In a screw terminal for 0.25 to 2.5 mm² wire, this part is lifted 3 mm by an M3 screw and squeezes the wire up against a fixed brass tongue with 1,670 N, the force of 1 N m on the screw. Heights run from the tongue's underside and lengths from the screw's axis: the tongue is 1.21 mm thick, 3 mm wide and reaches 2.6 mm toward the wire, and the screw's tip stands on top of it with the head's underside at 8.3 mm. The wire comes through a mouth 3.2 mm wide, from height 0 down to -3 mm, and must never slip in beneath the raised part; the chamber is 6.2 mm wide, with its front wall 2.65 mm ahead and the tongue widening to 5 mm from 2.4 mm behind. A socket holds eleven, so 3.3 million a year are needed.

A closed ring round the tongue keeps the clamping force in metal. I stamp and fold it from 1.21 mm DC01 strip, weld the lapped top shut by laser, tap it, case-harden it and plate it with zinc.

Two layers lie over the tongue and give 2.47 mm of M3 thread, nearly five turns. The inner layer ends 1.1 mm past the axis, so its part of the thread is an open fork.

The ring is 6 mm wide outside and 3.6 mm inside, and opens 3.1 mm below the tongue, a little more than the mouth. At their feet the two walls are 3.08 mm long and carry 1,670 / (2 x 1.21 x 3.08) = 224 MPa on average. The screw pulls 0.76 mm ahead of their middle, which raises this to about 555 MPa at the front edges, so the walls need the hardening too. The floor, bent by the wire, is the harder-worked part, which is why the strip is thick and hardened; it needs a torque test.

An apron hangs from the floor's front edge down to -6.2 mm. With the cage raised it still reaches -3.2 mm and blocks the middle of the mouth below the floor. It is 2.36 mm wide, so 0.42 mm stays open on each side, where loose strands can slip past: fine stranded wire needs a ferrule. Reliefs on both sides free its bend.

The model, in build123d:

```python
"""Clamp cage. Folded ring for 1 N m: its lapped top is laser welded shut and tapped M3, the inner flap as an open fork; case-hardened"""

from build123d import *

WIDTH = 27
BAR = 1.21
THREAD = 3
SHANK = 7.1
CAGE, CAGE_BEND, CAGE_WIDTH, CAGE_BACK, CAGE_FRONT = 1.21, 0.61, 6, 2.3, 2.6
CAGE_FLAT = CAGE_WIDTH - 2 * (CAGE + CAGE_BEND)
CAGE_SEAM, INNER_FLAP, OUTER_FLAP = 0.05, 1.1, 2.6
CAGE_OPEN = 3.1
CAGE_HEADROOM = 0.15
APRON, APRON_ROOT = 3.1, CAGE_FRONT - CAGE - CAGE_BEND


def folded(line, thickness, radius, width, plane=Plane.XZ):
    """Strip bent along a centre line, with one inside radius."""
    with BuildPart() as strip:
        with BuildLine(plane):
            path = FilletPolyline(line, radius=radius + thickness / 2)
        with BuildSketch(Plane(path @ 0, x_dir=plane.z_dir, z_dir=path % 0)):
            Rectangle(width, thickness)
        sweep()
    return strip.part


def cage_line():
    """Centre line of the open cage, about the tongue's underside: inner flap, wall, floor, wall, outer flap."""
    wall, floor, flap = (CAGE_WIDTH - CAGE) / 2, -CAGE_OPEN - CAGE / 2, BAR + CAGE_HEADROOM + CAGE / 2
    lid = flap + CAGE + CAGE_SEAM
    return [(INNER_FLAP, flap), (-wall, flap), (-wall, floor), (wall, floor), (wall, lid), (-OUTER_FLAP, lid)]


def apron_line():
    """Centre line of the floor and the apron, which shuts the middle of the wire mouth under a risen cage."""
    floor, face = -CAGE_OPEN - CAGE / 2, CAGE_FRONT - CAGE / 2
    return [(0, floor), (face, floor), (face, -CAGE_OPEN - APRON)]


with BuildPart() as cage:
    add(folded(cage_line(), CAGE, CAGE_BEND, CAGE_BACK + CAGE_FRONT, Plane.YZ.offset((CAGE_FRONT - CAGE_BACK) / 2)))
    with Locations((APRON_ROOT, 0, CAGE_BEND - CAGE_OPEN)):  # relief for the apron's bend
        Box(CAGE_FRONT, WIDTH, CAGE_OPEN, align=(Align.MIN, Align.CENTER, Align.MAX), mode=Mode.SUBTRACT)
    add(folded(apron_line(), CAGE, CAGE_BEND, CAGE_FLAT))
    Cylinder(THREAD / 2, SHANK, align=(Align.CENTER, Align.CENTER, Align.MIN), mode=Mode.SUBTRACT)

result = cage.part
```
